After its test hover, each toy quadcopter gets a mark that shows at a glance it has passed.
- Place: the flat ABS underside of the frame, centred 10.6 mm to one side of the middle line and 25.3 mm behind the rotor centre.
- Neighbours: a removable belly cover, whose edge is 6.7 mm ahead of that centre, and a screw well, 10 mm from it at the nearest. Neither may be covered, or service would tear the mark.
- Four vent slots, 3.9 × 1.2 mm, lie under this place, 2.8 mm apart. The underside has twenty more.
- It stays on through handling and landings in dry rooms, and adds no height that matters: the underside is 11 mm off the floor.
- Applied by hand at the end of the line, 100,000 times a year.

A round mark needs no lining up and has no corner to lift, which suits quick work by hand. At 10.3 mm across it is easy to see and to pick up, and its edge stays 4.1 mm from the belly cover and 2.7 mm from the screw well.

At the brief's exact place it does not quite fit the flat, though: where the frame's waist curves into the rear arm, a bevel starts 5.0 mm from that centre, and the film would hang over it by 0.1 mm. Over the rearmost vent its edge would hang free too, by up to 1 mm. At both it could start to lift. A smaller disc would still end over a vent there, and so would this one 1 mm nearer the middle line. So I have it stuck 2.6 mm further back, 27.9 mm behind the rotor centre, where the whole edge lies on the flat, at least 0.5 mm from any vent or bevel. That departs from the brief's place, and I ask the lead engineer to confirm it.

PET film 0.1 mm thick is tough enough to bridge the 1.2 mm slots without sagging. Self-adhesive film is die-cut on its backing, so the discs come on a roll.

The mark closes three vents. With twenty-one others open, I accept that.

The part in FreeCAD (millimetres):

```python
"""Sticker."""

import FreeCAD as App
import Part
from FreeCAD import Vector

STICKER_D = 10.3
STICKER_T = 0.1

sticker = Part.makeCylinder(STICKER_D / 2, STICKER_T)

result = sticker
Part.show(result)
```
